- A closed cap for the rear of a servo motor. It shields the encoder and carries the signal socket.
- Datum: the flat back of the motor's rear shield, and the shaft axis.
- Fixing points in the shield: four M4 threads on a 93 mm circle, at 45 degrees.
- Under the cap: an encoder 48 mm across and 33 mm high with its connector; its spring plate reaches a radius of 35.2 mm. A 4 mm cable coils round it, 68 mm across outside.
- Socket, pointing up: axis 22 mm behind the datum, seat 57 mm above the shaft axis. Its flange is 39 mm square with M3 screws at 31 mm pitch; its tail is 24 mm across.
- Room: 44 mm behind the datum, set by the motor's length of 266 mm with its shaft.
- IP65; air inside at 80 C; knocks in transit.
- Volume: 20,000 a year.

A round cup fits the encoder and its cable, but the socket needs a flat seat well above it. One A380 die casting joins the cup to a square tower, so there is no seam to seal between them.

The cup is 81 mm outside with 3 mm walls. Its 75 mm mouth clears the spring plate by 2.3 mm. The cap ends 44 mm behind the shield, enough for the encoder and for the 39 mm socket flange.

The tower's roof is 4 mm thick, too thin for a blind M3 thread. Bosses inside deepen it to 9.5 mm, so the 7.5 mm holes stay closed and need no sealant. The bosses stand 25.3 mm apart at the socket's axis, clear of its 24 mm tail.

A pad under each ear stands 1.2 mm proud. It sets the squeeze of a 1.5 mm flat gasket at one fifth, however hard the screws are tightened. The cup has 1 degree of draft outside and 1.5 inside.

The part in build123d (millimetres):

```python
"""Encoder cover.

z points to the rear of the motor and y up, to the socket. z = 0 is the sealing rim, 1.2 mm behind the shield's back; the pads under the ears meet the shield at z = -1.2.
BODY_L and the sizes that end in _AT are measured rearward from the motor's mounting face, which lies 165 mm ahead of the shield's back.
"""

import math
from build123d import *

FLANGE_T = 14
STOCK = 0.5
DRAFT, CORE_DRAFT = 1.5, 3
CAST_R = 1.5
HOUSING_L = 140
GASKET_ROOM = 1.2
REAR_AT, REAR_T = FLANGE_T + HOUSING_L, 11
BACK_AT = REAR_AT + REAR_T
BODY_L = 209  # to the back of the cover
COVER_AT = BACK_AT + GASKET_ROOM
COVER_L = BODY_L - COVER_AT
COVER_D = 81
COVER_WALL = 3
COVER_DRAFT = 1
COVER_ROOF = 4
COVER_RIM = 1.5
COVER_SEAT = 57
TOWER_BOSS_GAP, TOWER_BOSS_H = 26.4, 9.5
EAR_CIRCLE = 93
EAR_D = 11
EAR_T = 4.8
EAR_PAD_D = 7.5
PEDESTAL_W = 42
PEDESTAL_R = 3
SIGNAL_AT = 187
SOCKET_PITCH = 31
SOCKET_HOLE = 25
M3_THREAD, M3_DRILL = 6.5, 7.5
PITCH = {3: 0.5, 4: 0.7, 5: 0.8, 6: 1.0}
CLEAR = {3: 3.4, 4: 4.5, 5: 5.5}
HANGING = (Align.CENTER, Align.CENTER, Align.MAX)


def polar(radius, angle):
    return radius * math.cos(math.radians(angle)), radius * math.sin(math.radians(angle))


def ring_of(diameter, count, start=0):
    return [polar(diameter / 2, start + 360 * k / count) for k in range(count)]


def grid_of(across, along):
    return [(sx * across / 2, sy * along / 2) for sx, sy in ((1, 1), (-1, 1), (-1, -1), (1, -1))]


def lean(height, angle):
    return height * math.tan(math.radians(angle))


def level(points, z):
    return [(x, y, z) for x, y in points]


EARS = ring_of(EAR_CIRCLE, 4, 45)
SOCKET_SCREWS = grid_of(SOCKET_PITCH, SOCKET_PITCH)


def outline(points, plane=Plane.XY):
    """A closed outline through points (u, v); a third number rounds that corner."""
    with BuildSketch(plane) as sketch:
        with BuildLine():
            Polyline([p[:2] for p in points], close=True)
        make_face()
        for radius in {p[2] for p in points if len(p) > 2}:
            corners = [p[:2] for p in points if p[2:] == (radius,)]
            fillet([v for v in sketch.vertices() if any(math.dist((v.X, v.Y), c) < 0.001 for c in corners)], radius)
    return sketch.sketch


def half_section(points):
    """An outline of (radius, z) points, to revolve about z."""
    return outline(points, Plane.XZ)


def tapped_hole(size, thread, drilled):
    """The room of a blind tapped hole that runs from the origin toward -z."""
    core = (size - PITCH[size]) / 2
    with BuildPart() as hole:
        revolve(half_section([(0, 0), (0, -drilled - lean(core, 31)), (core, -drilled), (core, -thread), (size / 2, -thread), (size / 2, 0)]), Axis.Z)
    return hole.part


def cover_outline(inset, top, z=0):
    """The round cup with the square tower that carries the encoder socket."""
    with BuildSketch(Plane.XY.offset(z)) as sketch:
        Circle(COVER_D / 2 - inset)
        Rectangle(PEDESTAL_W + 1 - 2 * inset, top, align=(Align.CENTER, Align.MIN))
        fillet(sketch.vertices().filter_by(lambda v: v.Y > 1), PEDESTAL_R)
    return sketch.sketch


def cover_foot(z=0):
    """The cover's sealing rim with its four ears."""
    rim = cover_outline(-COVER_RIM, COVER_SEAT - 1)
    with BuildSketch(Plane.XY.offset(z)) as sketch:
        add(rim)
        with PolarLocations(EAR_CIRCLE / 2 - EAR_D / 2, 4, 45):
            SlotCenterToCenter(EAR_D, EAR_D)
    return sketch.sketch


def cover_room(z):
    """The cover's inside; a boss along each corner of the tower keeps the socket's screw holes blind."""
    wall, under = (PEDESTAL_W + 1) / 2 - COVER_WALL, COVER_SEAT - TOWER_BOSS_H
    half = [(wall, 0), (wall, under, PEDESTAL_R), (TOWER_BOSS_GAP / 2, under, 2), (TOWER_BOSS_GAP / 2, COVER_SEAT - COVER_ROOF, PEDESTAL_R)]
    tower = outline(half + [(-u, *rest) for u, *rest in half[::-1]])
    with BuildSketch(Plane.XY.offset(z)) as sketch:
        Circle(COVER_D / 2 - COVER_WALL)
        add(tower)
        fillet(sketch.vertices().filter_by(lambda v: 1 < v.Y < COVER_D / 2), PEDESTAL_R)
    return sketch.sketch


def cast_encoder_cover():
    with BuildPart() as casting:
        extrude(cover_outline(0, COVER_SEAT + 0.22 + lean(COVER_L, COVER_DRAFT), -STOCK), COVER_L + STOCK, taper=COVER_DRAFT)
        fillet(casting.edges().group_by(Axis.Z)[-1], 2)
        extrude(cover_foot(-STOCK), EAR_T + STOCK, taper=CORE_DRAFT)
        with Locations(level(EARS, -STOCK)):
            Cone(EAR_PAD_D / 2 + STOCK - 0.1, EAR_PAD_D / 2 + STOCK + 0.1, GASKET_ROOM, align=HANGING)
        with BuildPart(mode=Mode.SUBTRACT) as room:
            extrude(cover_room(-STOCK), COVER_L + STOCK - COVER_WALL)
            draft(room.faces().filter_by(Plane.XY, reverse=True), Plane.XY.offset(-STOCK), DRAFT)
            fillet(room.edges().group_by(Axis.Z)[-1], CAST_R)
    return casting.part


seat = Plane(origin=(0, COVER_SEAT, SIGNAL_AT - COVER_AT), x_dir=(1, 0, 0), z_dir=(0, 1, 0))
hole = tapped_hole(3, M3_THREAD, M3_DRILL)
with BuildPart() as cover:
    add(cast_encoder_cover())
    split(bisect_by=Plane.XY)
    split(bisect_by=seat, keep=Keep.BOTTOM)
    with Locations(seat):
        Cylinder(SOCKET_HOLE / 2, 2 * COVER_ROOF, align=HANGING, mode=Mode.SUBTRACT)
        with Locations(SOCKET_SCREWS):
            add(hole, mode=Mode.SUBTRACT)
    # A pad under each ear stands on the shield and sets the gasket's squeeze
    with Locations(EARS):
        Cylinder(EAR_PAD_D / 2, GASKET_ROOM, align=HANGING)
        Hole(CLEAR[4] / 2)

result = cover.part
```
